If a welding robot's elbow overruns, a lug on the forearm side must meet a fixed stop on the cast aluminium upper arm. This stop is the part wanted.

- It stands in a 16 mm reamed hole, 36 mm deep, in the floor of a well 22 mm wide and 5 mm deep.
- The lug sweeps past from 11 mm above that floor upward, 88 mm from the elbow's axis, and strikes from either side.
- The elbow's side passes 27 mm above the floor.
- A rubber-like tyre of 20 mm outside diameter is stretched round the free part.
- The drive's peak of 412 N m must leave no lasting mark.
- A full-speed overrun may spoil the stop, but not the casting. A fitter must then be able to replace it from the open end.
- Yearly need: 2,000.

At 88 mm from the axis, 412 N m becomes 4.7 kN. A plain 16 mm pin that stands 24 mm free sees at most 4,700 × 24 / 402 = 280 MPa, even if struck at its tip. S355 bears that without yielding.

I leave the steel soft on purpose. In an overrun it bends and absorbs energy, where a hardened pin would pass the shock to the aluminium or snap. The free length gives the lug 13 mm to strike and keeps 3 mm from the passing elbow.

The pin is turned from bar, 60 mm long, with one diameter throughout. It is 0.04 mm larger than its hole and is pressed in over the full 36 mm. An M8 thread, 10 mm deep in the free end, takes a puller when the bent pin has to come out.

The model, in CadQuery:

```python
"""Elbow stop pin."""

import math
import cadquery as cq

LEAD_IN = 0.5
GRIP = 0.04  # interference of a press fit
DRILL_POINT = 140
PITCH = 1.25

ELBOW_PIN_D = 16
ELBOW_PIN_SEAT = 36
ELBOW_PIN_FREE = 24
THREAD_D, THREAD_DEPTH = 8, 10
DRILL_D = 6.8
DRILLED = THREAD_DEPTH + 3 * PITCH

pin = (
    cq.Workplane("XY", origin=(0, 0, -ELBOW_PIN_SEAT))
    .circle((ELBOW_PIN_D + GRIP) / 2)
    .extrude(ELBOW_PIN_SEAT + ELBOW_PIN_FREE)
    .faces("<Z or >Z")
    .edges()
    .chamfer(LEAD_IN)
)

# tapped hole in the free end, with its drill point
point = DRILL_D / 2 / math.tan(math.radians(DRILL_POINT / 2))
tapped_hole = (
    cq.Workplane("XZ", origin=(0, 0, ELBOW_PIN_FREE))
    .polyline([
        (0, 0),
        (THREAD_D / 2, 0),
        (THREAD_D / 2, -THREAD_DEPTH),
        (DRILL_D / 2, -THREAD_DEPTH),
        (DRILL_D / 2, -DRILLED),
        (0, -DRILLED - point),
    ])
    .close()
    .revolve(360, (0, 0), (0, 1))
)

result = pin.cut(tapped_hole)
```
